In a powered hand exoskeleton, a servo on the index finger bends the fingertip through this push-pull part. At the servo end it turns in a cross hole of 1.05 mm, through a 1 mm thick tongue that swivels on an 8 mm horn arm. At the other end it hooks into a 1.4 mm hole in a 0.8 mm plate on the tip cage. The holes are 21.6 mm apart, and the line between them swings both along and across the plate as the finger closes. The servo's 0.16 N·m acts on an arm of only 3.5 mm with the finger straight, so the part may see 46 N in push or pull; in a full fist the arm is about 1.9 mm, and a jammed tip would give 84 N. The plate end has to stay in by itself. One is needed a year.

A bent wire makes the rod and both its pivots in one piece. The servo end is an L-bend, whose 2.4 mm of pin beyond the hole's centre leaves room for a crimped keeper. The plate end is a Z-bend with a 2.5 mm tail, worked through the hole before the other end is fitted, so it needs no fastener. It is set square to the plate early in the stroke, and the play in the hole takes up the rest of the swing.

A tip jammed in a full fist sets the wire's size. Loaded in line, 1 mm wire over 21.6 mm would buckle at about 200 N. But its bends would set the rod 1.5 mm to one side of the holes, so the closing servo's 84 N would make 126 N·mm on 0.098 mm³. In push the rod also bows, and the moment at its middle would grow by 1/cos(90°·√(84/200)) = 1.9, to 240 N·mm. At about 2,400 MPa even hard-drawn 304 spring wire, which yields at about 1,300 MPa, would fold.

So the wire is 1.5 mm thick, with 1.5 mm bends that set it 2 mm aside. It would buckle at about 1,000 N, and the same jam makes 84 × 2 × 1.11 = 187 N·mm on 0.331 mm³, or about 560 MPa. With the finger straight, 46 N brings about 290 MPa. Soft stainless would bend under either; the hard-drawn wire carries both. The jam has still to be tested.

The pieces around it must suit the thicker wire. The swivel's designer is asked to open the hole in the tongue from 1.05 to 1.55 mm, and the tip plate's designer to open that hole from 1.4 to 2 mm. The keeper is a crimp sleeve for 1.5 mm wire. With the finger fully open, the rod would also cut about 0.2 mm into the raised head of the screw that holds the horn, so the horn's designer is asked for a countersunk M2 screw, set flush.

As drawn: all bends have a 1.5 mm radius.

The part in CadQuery (millimetres):

```python
"""Index tip link."""

import math
import cadquery as cq

WIRE = 1.4
STOUT = 1.8
SEAM = 0.05  # solder gap
STOUT_EYE_R = 1.95
EYE_PLAY = 0.2  # between the two eyes of a hinge
WIDE = 11.5 + WIRE + EYE_PLAY  # half width of the first cage and tip
CROWN = 14  # height of the arches
SHAFT_OFF = 5.3  # from the middle of the case
TAB_PITCH = 28
HORN_FACE = 31.2
HORN_R = 11.5
TIP_HORN_R = 8
HORN_ROOT, HORN_TIP = 3, 2.2  # half widths of an arm
HORN_RISE = 6.5
# hard stainless wire
LINK_D = 1.5
LINK_BEND, LINK_STEP, LINK_TAIL = 1.5, 2, 2.5  # radius, side step and tail of its Z-bend
LINK_PIN = 2.4  # end of its L-bend
LINK_HOLE_Z = 2.8  # height of the hole in its swivel
LINK_SQUARE = 12  # angle of the middle hinge
STRUT_Y = 3
PLATE_T = 0.8
TIP_POST = (8, 17)
STOP = 2  # degrees past straight at which a finger servo's horn meets its bracket, so that it can't bend a joint backward
MIDDLE = 26
SHAFT = 22
POST = (4, 15.5)
TILT = -15


def pos(x=0, y=0, z=0):
    return cq.Location(cq.Vector(x, y, z))


def rot(x, y, z, angle):
    """A turn about the axis (x, y, z)."""
    return cq.Location(cq.Vector(0, 0, 0), cq.Vector(x, y, z), float(angle))


def spot(place, x=0, y=0, z=0):
    return cq.Vector(*(place * pos(x, y, z)).toTuple()[0])


def bent(*points, radius):
    """The path through points, with its corners rounded."""
    path, start = [], points[0]
    for before, here, after in zip(points, points[1:], points[2:]):
        a, b = (here - before).normalized(), (after - here).normalized()
        half = a.getAngle(b) / 2
        into = here - a * (radius * math.tan(half))
        out = here + b * (radius * math.tan(half))
        middle = here + (b - a).normalized() * (radius * (1 / math.cos(half) - 1))
        path.append(cq.Edge.makeLine(start, into))
        path.append(cq.Edge.makeThreePointArc(into, middle, out))
        start = out
    path.append(cq.Edge.makeLine(start, points[-1]))
    return cq.Wire.assembleEdges(path)


# Where a digit's servo hangs in the middle cage, horn down.
SERVO_SEAT = rot(1, 0, 0, TILT) * pos(SHAFT, 0, CROWN + HORN_RISE + HORN_FACE) * rot(1, 0, 0, 180)


def link_path(span, pin):
    """A push rod with an L-bend for its swivel and a Z-bend for its plate; the holes that it joins lie on x, the first along y and the second along pin."""
    end = cq.Vector(span, 0, 0)
    onward = (cq.Vector(1, 0, 0) - pin * pin.x).normalized()
    return bent(
        cq.Vector(0, LINK_PIN, 0),
        cq.Vector(0, -LINK_STEP, 0),
        end - pin * LINK_STEP,
        end + pin * LINK_STEP,
        end + pin * LINK_STEP + onward * LINK_TAIL,
        radius=LINK_BEND,
    )


PLATE_Y = WIDE + WIRE / 2 + SEAM


def root(f, low, high):
    for _ in range(24):
        middle = (low + high) / 2
        low, high = (middle, high) if f(middle) * f(low) > 0 else (low, middle)
    return low


def strut_gap(turn):
    """From the flank of the horn's longer arm to the bracket's front strut."""
    strut = spot(rot(0, 0, 1, -turn), TAB_PITCH / 2 - SHAFT_OFF + STOUT_EYE_R, -STRUT_Y)
    flank = cq.Vector(HORN_R, HORN_ROOT - HORN_TIP, 0).normalized()
    return (strut + cq.Vector(0, HORN_ROOT, 0)).cross(flank).z - STOUT / 2


HORN_STOP = root(strut_gap, -10, 20)  # the horn's turn counts from here


def swivel_post(turn, side):
    horn = SERVO_SEAT * pos(0, 0, HORN_FACE) * rot(0, 0, 1, HORN_STOP + turn)
    return horn * pos(HORN_R if side > 0 else -TIP_HORN_R, 0, SEAM)


def link_gap(side, turn, angle):
    """From the hole in a swivel to the hole in the side plate (1) or the tip plate (-1), whose cage stands at that angle."""
    y, (x, z) = PLATE_Y + PLATE_T / 2, POST if side > 0 else TIP_POST
    if side > 0:
        hole = spot(rot(0, 1, 0, -angle), x, -y, z)
    else:
        hole = spot(pos(MIDDLE, 0, 0) * rot(0, 1, 0, angle), x, y, z)
    return hole - spot(swivel_post(turn, side), 0, 0, LINK_HOLE_Z)


def link_span(side):
    return round(link_gap(side, 0, -STOP).Length, 1)


def linkage(middle):
    """The horn's turn and the tip's angle at that angle of the middle hinge."""
    side_span, tip_span = link_span(1), link_span(-1)
    turn = root(lambda t: link_gap(1, t, middle).Length - side_span, -10, 155)
    return turn, root(lambda a: link_gap(-1, turn, a).Length - tip_span, -20, 110)


def tip_link_path():
    """Its Z-bend lies square to the plate early in the stroke, halfway through the link's swing."""
    turn, tip = linkage(LINK_SQUARE)
    post = swivel_post(turn, -1)
    # x from the swivel at post to the plate, y along the swivel's hole
    along = link_gap(-1, turn, tip).normalized()
    across = along.cross(spot(post, 0, 0, 1) - spot(post)).normalized()
    across = across * math.copysign(1, across.y)
    pin = cq.Vector(along.y, across.y, along.cross(across).y)
    return link_path(link_span(-1), pin)


result = (
    cq.Workplane("XZ", origin=(0, LINK_PIN, 0))
    .circle(LINK_D / 2)
    .sweep(tip_link_path())
)
```
